A delivery robot signals its turns with a field of glowing squares at each corner of its base. Please design the piece that fills those squares and spreads the light; 8,000 a year.

It sits behind a dark acrylic strip 2 mm thick, whose inner face is the datum. The strip has 20 square holes of 9.7 mm, five across at 12 mm and four high at 12.4 mm. The squares should end flush with the strip's outside.

Behind it goes a circuit board of 62 x 59 mm, with an LED for each square. Its front must lie 7 mm behind the datum, and it has two holes on its upright centreline, 26 mm above and below the middle. Our part has to carry this board, which weighs about 12 g.

The opening in the cover behind the strip is about 64 mm wide and 60 high. No screw may show outside, and people will wipe and poke the squares.

Twenty loose windows would be slow to fit, so one moulding carries all the squares on a common plate. Diffusing polycarbonate spreads each LED's light over its square and withstands poking.

The squares are 9 mm wide at the root and 2.1 mm high. They end flush with the acrylic's outside, with at least 0.35 mm of play all round for the spread in both parts. The plate is 60 x 58 x 1.9 mm. Its height leaves a strip of about 5.5 mm above and below the field of holes, where tape 0.1 mm thick bonds it to the acrylic, so nothing shows outside. The plate's front lies 0.1 mm behind the datum to make room for that tape: with a plate drawn right up to the datum, the squares would end 0.1 mm short of flush and the board would sit 7.1 mm back.

Two bosses, 26 mm above and below the middle, reach 7 mm back and take small tapping screws through the board. A rib 30 mm long near each side ends in the same plane, so the board rests on four places and can't rock.

Everything lies along one pull, so the mould needs no slides, and the lens is symmetrical: one mould serves all four corners. Twenty straight-sided pockets would hold the lens in the mould's front half, so the squares and the plate's edge have 1° of draft, the squares narrowing forward and the plate backward; it takes only 0.04 mm off each side of a square at its face.

The part in CadQuery (millimetres):

```python
"""Light lens. Its dots fill the band's holes; z = 0 is the band's inner face."""

import cadquery as cq

SIDES = (1, -1)
BAND_T = 2
DOT = 9
DOT_PITCH = (12, 12.4)
DOT_COUNT = (5, 4)
LENS_W, LENS_H, LENS_T, LENS_DEEP, LENS_BOSS = 60, 58, 2, 7, 26  # LENS_T and LENS_DEEP are depths behind z = 0
TAPE = 0.1  # thickness of the tape between band and plate

boss_points = [(0, s * LENS_BOSS) for s in SIDES]
rib_points = [(s * (LENS_W / 2 - 1.2), 0) for s in SIDES]

plate = (
    cq.Workplane("XY")
    .workplane(offset=TAPE, invert=True)
    .placeSketch(cq.Sketch().rect(LENS_W, LENS_H).vertices().fillet(2))
    .extrude(LENS_T - TAPE, taper=1)
)

dots = (
    cq.Workplane("XY")
    .workplane(offset=-TAPE)
    .placeSketch(cq.Sketch().rarray(*DOT_PITCH, *DOT_COUNT).rect(DOT, DOT).reset().vertices().fillet(1))
    .extrude(BAND_T + TAPE, taper=1)
)

bosses = (
    cq.Workplane("XY")
    .workplane(offset=1, invert=True)
    .pushPoints(boss_points)
    .circle(5 / 2)
    .extrude(LENS_DEEP - 1, taper=1.5)
)

ribs = (
    cq.Workplane("XY")
    .workplane(offset=1, invert=True)
    .pushPoints(rib_points)
    .rect(1.6, 30)
    .extrude(LENS_DEEP - 1, taper=1)
)

lens_pilots = (
    cq.Workplane("XY")
    .workplane(offset=-LENS_DEEP)
    .pushPoints(boss_points)
    .circle(1.9 / 2)
    .extrude(LENS_DEEP - 1.2, taper=0.5)
)

result = plate.union(dots).union(bosses).union(ribs).cut(lens_pilots)
```
